An open 1,000 V disconnector has live copper close to its earthed steel side plates. This part separates them at each end of the frame. Positions are from the drive shaft's axis.

- The frame's flank and the side plate are both 196 mm high and, at the tie rods, 36 mm deep (18 mm to front and back).
- Four M6 tie rods pass through, 9 mm to front and back and 86 mm up and down, and clamp the stack.
- The nearest live plate has its front face 25 mm in front of the axis. Its edge is 5 mm inboard of the frame's flank.
- The 12 mm shaft passes through. At one end it carries a stop arm 3 mm thick, 20 mm wide and reaching 34 mm. The arm points back, swings 47.5 degrees up and down, and needs 1 mm free on each side. At the other end a retaining clip, 18.5 mm across and 1.1 mm thick, turns with the shaft just inside the side plate, within this part's thickness.
- Keep 8 mm of air to earth.
- 20,000 a year.

The part insulates and is clamped for life, so it is compression-moulded BMC, a thermoset that resists creep under the rods.

The body is 5 mm thick: the 3 mm arm plus 1 mm on each side. The arm then swings inside the barrier's own thickness, in a V-shaped notch that opens to the back. The notch has a 12 mm round near the shaft, because the arm's hub has a 10 mm radius. Only one end has an arm, but the outline is symmetrical top to bottom, so one mould serves both. At the other end the notch clears the shaft's clip by 3 mm; a plain shaft hole would not.

A flat body would end behind the copper's front face. A 2 mm fin therefore runs forward to 37 mm from the axis, 12 mm past that face, and air has to go round it to reach the side plate.

The mould parts through the middle of the fin, and both halves have 1.5 degrees of draft. The rod holes are 6.6 mm.

The model, in build123d:

```python
"""End barrier."""

from build123d import *

SIDES = (-1, 1)
POCKET_DRAFT = 1.5
M6_HOLE = 6.6
FRAME_D = 36
FRAME_H = 196
ROD_Y = 9
ROD_Z = 86
ROD_PAIR = [(s * ROD_Y, 0) for s in SIDES]
RODS = [(u, v) for v in (ROD_Z, -ROD_Z) for u, _ in ROD_PAIR]
BARRIER_T, FIN_T, FIN_REACH, FIN_KNEE, FIN_DROP = 5, 2, 37, 23, 5
BARRIER_HALF = [(12, 30, 3), (FRAME_D / 2, 30, 1.5), (FRAME_D / 2, FRAME_H / 2, 1.5), (-FRAME_D / 2, FRAME_H / 2, 1.5)]
BARRIER = [(-17.5, 0, 12), *BARRIER_HALF, *[(u, -v, r) for u, v, r in reversed(BARRIER_HALF)]]  # the stop arm swings in its notch
SHAFT_D = 12


def profile(corners):
    """A face from (u, v, radius) corners."""
    with BuildSketch(mode=Mode.PRIVATE) as sketch:
        Polygon(*[(u, v) for u, v, _ in corners], align=None)
        for u, v, radius in corners:
            if radius:
                fillet(sketch.vertices().sort_by_distance((u, v, 0))[0], radius)
    return sketch.sketch


top = FRAME_H / 2 - 0.5
fin = [(3 - FRAME_D / 2, top, 0), (-FIN_KNEE, top, 2), (-FIN_REACH, top - FIN_DROP, 1)]
with BuildPart() as barrier:
    extrude(profile(BARRIER), BARRIER_T / 2, taper=POCKET_DRAFT)
    extrude(profile(fin + [(u, -v, r) for u, v, r in reversed(fin)]), FIN_T / 2, taper=POCKET_DRAFT)
    mirror(about=Plane.XY)
    Hole(SHAFT_D / 2 + 0.5)
    with Locations(RODS):
        Hole(M6_HOLE / 2)

result = barrier.part
```
